We need a frame that holds the driving camera in the nose of a beach robot's plastic shell. The shell is 4 mm thick and doubly curved; its outer surface comes with this note. Datum is the point on that surface, on the shell's centreline, where the skin slopes at 44 degrees. The window's centre lies 1.4 mm behind it, seen from above. The window is routed vertically, 98 mm wide and 84 mm long seen from above, so about 119 mm along the slope.

The camera is 86 mm wide, 98 mm along the slope and 24 mm deep, with 11 mm corners and a dome on its front. Only the dome should stand clear of the frame's recess. Two M4 threads, 10 mm deep, lie in its back 28 mm either side of the middle, and a 4 mm cable leaves between them. Expect salt spray, sun and knocks. 150 a year.

The underside has to match the skin, which here bends along the slope and is straight across. At rough prices a print of some 100 cm³ costs €40 and a moulding €5, so at 150 a year a €10,000 mould would pay back in about two years. Until the shape has proved itself, I print it in PA12 powder and cut the flange's underside to the shell's own surface, leaving 0.15 mm for glue, measured vertically.

The flange is 118 × 132 mm. That laps the window by 10 mm at each side, about 9 mm at the upper end and 3.5 mm at the lower, which hides the routed edge and leaves room for the bond. It stands 5 mm proud at the middle, with its outer edge rounded to 3 mm.

Behind it hangs a pocket with 3 mm walls and 0.3 mm clearance round the camera. At 92.6 mm wide it passes the 98 mm window. The floor lies 26 mm below the skin, so the 24 mm body stays recessed and the dome looks out. Two 4.5 mm holes take M4 screws from behind, and a 14 mm hole lets the cable through.

CAD program (CadQuery, mm):

```python
"""Camera bezel, drawn where it sits on the robot: x runs across, y rearward, z up. The brief's datum lies at (0, -238.4, 557.3)."""

import cadquery as cq

CLEAR = {3: 3.4, 4: 4.5, 5: 5.5, 6: 6.6, 8: 9, 10: 11, 12: 13.5}
SHELL_ROWS = [
    ((-349, 110), (110, -349, 110), (145, -347, 110), (185, -345, 110), (215, -340, 104)),
    ((-340, 205), (122, -340, 205), (162, -335, 205), (222, -332, 216), (256, -326, 196)),
    ((-335, 300), (145, -333, 300), (222, -292, 290), (335, -266, 298), (370, -254, 270)),
    ((-326, 420), (178, -314, 420), (288, -192, 360), (468, -158, 368), (498, -158, 330)),
    ((-274, 535), (220, -266, 528), (332, -45, 438), (556, -45, 442), (584, -45, 402)),
    ((-152, 630), (260, -144, 622), (380, 100, 520), (590, 105, 518), (616, 108, 480)),
    ((20, 715), (295, 30, 692), (420, 250, 598), (608, 268, 592), (634, 262, 558)),
    ((220, 757), (322, 220, 735), (442, 400, 670), (620, 415, 666), (644, 408, 630)),
    ((430, 757), (335, 430, 757), (450, 535, 718), (624, 540, 727), (647, 540, 690)),
    ((590, 757), (340, 590, 757), (450, 660, 728), (624, 668, 745), (647, 668, 708)),
    ((720, 757), (340, 720, 757), (448, 770, 720), (624, 790, 722), (647, 775, 688)),
    ((820, 757), (335, 820, 757), (435, 830, 650), (624, 848, 625), (647, 832, 608)),
    ((870, 735), (320, 870, 725), (425, 862, 520), (626, 870, 500), (650, 856, 490)),
    ((905, 560), (310, 905, 550), (420, 902, 400), (632, 902, 380), (658, 888, 370)),
    ((945, 110), (305, 945, 110), (420, 945, 110), (650, 945, 110), (680, 930, 104)),
]
CAMERA_ROW = 4.25
GLUE_LINE = 0.15
BEZEL, BEZEL_RISE, CAMERA, CAMERA_DEPTH, CAMERA_SCREWS = (118, 132, 18), 5, (86, 98, 11), 26, [(-28, 0), (28, 0)]


def blend(points, t):
    """The cubic B-spline of these control points, from t = 0 at the first to their number less one at the last."""
    ends = [points[0] * 2 - points[1], *points, points[-1] * 2 - points[-2]]
    i = min(int(t), len(points) - 2)
    u = t - i
    weights = ((1 - u) ** 3, 3 * u ** 3 - 6 * u * u + 4, 3 * (u + u * u - u ** 3) + 1, u ** 3)
    return sum((p * (w / 6) for p, w in zip(ends[i:i + 4], weights)), cq.Vector())


def shell_section(row):
    """Control points across the shell, from the foot of one drafted skirt over the crown to the other."""
    crown = blend([cq.Vector(0, *r[0]) for r in SHELL_ROWS], row)
    shoulder, valley, edge, rim = (blend([cq.Vector(*r[k]) for r in SHELL_ROWS], row) for k in (1, 2, 3, 4))

    def mix(a, b, share):
        return a + (b - a) * share

    past = mix(edge, rim, 1.5)
    foot = cq.Vector(past.x + 0.12 * (past.z - 40), past.y, 40)
    half = [crown + cq.Vector(0.3 * shoulder.x, 0, 0), crown + cq.Vector(0.6 * shoulder.x, 0, 0), shoulder, mix(shoulder, valley, 0.55), valley,
            mix(valley, edge, 0.15), mix(valley, edge, 0.55), mix(valley, edge, 0.88), edge, mix(edge, rim, 0.45), rim,
            past, mix(past, foot, 0.1), mix(past, foot, 0.4), foot]
    return [cq.Vector(-p.x, p.y, p.z) for p in reversed(half)] + [crown] + half


def shell_point(row, across):
    """A point on the shell's outside, and the outward normal there."""
    def at(r, a):
        return blend(shell_section(r), 15 + a)

    normal = (at(row, across + 0.01) - at(row, across - 0.01)).cross(at(row + 0.01, across) - at(row - 0.01, across)).normalized()
    return at(row, across), normal


def shell_skin():
    ribs = []
    for r in range(3 * len(SHELL_ROWS) - 2):
        section = shell_section(r / 3)
        rib = cq.Edge.makeSpline([blend(section, a / 2) for a in range(61)], parameters=list(range(61)))
        ribs.append(cq.Wire.assembleEdges([rib]))
    return cq.Solid.makeLoft(ribs).Faces()[0]


def camera_plane():
    point, normal = shell_point(CAMERA_ROW, 0)
    return cq.Plane(origin=point, xDir=(1, 0, 0), normal=normal)


def bonded_on_shell(body):
    """What is left of a solid above the shell and its glue line."""
    return body.split(shell_skin().moved(cq.Location((0, 0, GLUE_LINE)))).solids(">Z")


def rounded(width, height, radius):
    return cq.Sketch().rect(width, height).vertices().fillet(radius)


plane = camera_plane()
flange = (
    cq.Workplane(plane)
    .workplane(offset=BEZEL_RISE)
    .placeSketch(rounded(*BEZEL))
    .extrude(-CAMERA_DEPTH)
    .faces(cq.selectors.DirectionMinMaxSelector(plane.zDir))
    .edges()
    .fillet(3)
)
tub = (
    cq.Workplane(plane)
    .placeSketch(rounded(CAMERA[0] + 6.6, CAMERA[1] + 6.6, CAMERA[2] + 3.3))
    .extrude(-CAMERA_DEPTH - 3)
)
pocket = (
    cq.Workplane(plane)
    .workplane(offset=-CAMERA_DEPTH)
    .placeSketch(rounded(CAMERA[0] + 0.6, CAMERA[1] + 0.6, CAMERA[2] + 0.3))
    .extrude(2 * CAMERA_DEPTH)
)
screws = cq.Workplane(plane).pushPoints(CAMERA_SCREWS).circle(CLEAR[4] / 2).extrude(-2 * CAMERA_DEPTH)
opening = cq.Workplane(plane).circle(7).extrude(-2 * CAMERA_DEPTH)

bezel = bonded_on_shell(flange).union(tub).cut(pocket).cut(screws).cut(opening)

result = bezel
```
